Inside a robot arm, the cables must be held fast beside two of the joints, so that their twist stays in the free length beyond. Each place has a slit rubber insert with two rows of leads: 28 mm wide, 12.6 mm high and 12 mm long. It lies on a flat aluminium pad.

Your part holds the insert down on that pad and squeezes it by 0.6 mm in height. Taking the middle of the pad as datum, there are two M3 threads at 22 mm to each side, across the cables.

The leads wind and unwind with every move of the joint, but pull only lightly. A fitter must be able to release them with one key. The space is closed, with some oil mist. Two per arm make 600 a year.

A strip bent into a saddle does the whole job. I cut it from 1 mm DC01 steel, bend it four times and zinc plate it against the damp. Laser and press brake need no special tool for 600 a year.

Inside it is 28 mm wide, to fit the insert, and 12 mm high. The insert is 12.6 mm high, so drawing the feet down flat gives the 0.6 mm squeeze without any setting.

The strip is 10 mm wide, which leaves 1 mm of rubber standing out at each end. The leads then bend over rubber, not over a steel edge.

The feet reach 27 mm from the middle, 5 mm beyond the centres of the 3.4 mm screw holes. Between the 5.5 mm screw head and the start of the bend there is about 3 mm, so the head sits flat.

CAD program (FreeCAD, mm):

```python
"""Harness clamp."""

import math
import FreeCAD as App
import Part
from FreeCAD import Vector

CLEAR = {3: 3.4, 4: 4.5, 5: 5.5}
SADDLE_T, SADDLE_W, HARNESS_CLAMP = 1, 10, (28, 12, 44)  # inside width, height, screws apart
SADDLE_FOOT = 5  # beyond each hole

width, height, span = HARNESS_CLAMP
t, end = SADDLE_T, span / 2 + SADDLE_FOOT

half = [(width / 2, height), (width / 2, 0), (end, 0), (end, t), (width / 2 + t, t), (width / 2 + t, height + t)]
points = [Vector(x, -SADDLE_W / 2, z) for x, z in half + [(-x, z) for x, z in half[::-1]]]
section = Part.Face(Part.makePolygon(points + points[:1]))
saddle = section.extrude(Vector(0, SADDLE_W, 0))

for radius, spots in ((t, (half[0], half[4])), (2 * t, (half[1], half[5]))):
    bends = [
        e for e in saddle.Edges
        if abs(e.CenterOfMass.y) < 0.01
        and any(math.dist((abs(e.CenterOfMass.x), e.CenterOfMass.z), p) < 0.01 for p in spots)
    ]
    saddle = saddle.makeFillet(radius, bends)

for x in (span / 2, -span / 2):
    saddle = saddle.cut(Part.makeCylinder(CLEAR[3] / 2, t, Vector(x, 0, 0)))

result = saddle
Part.show(result)
```
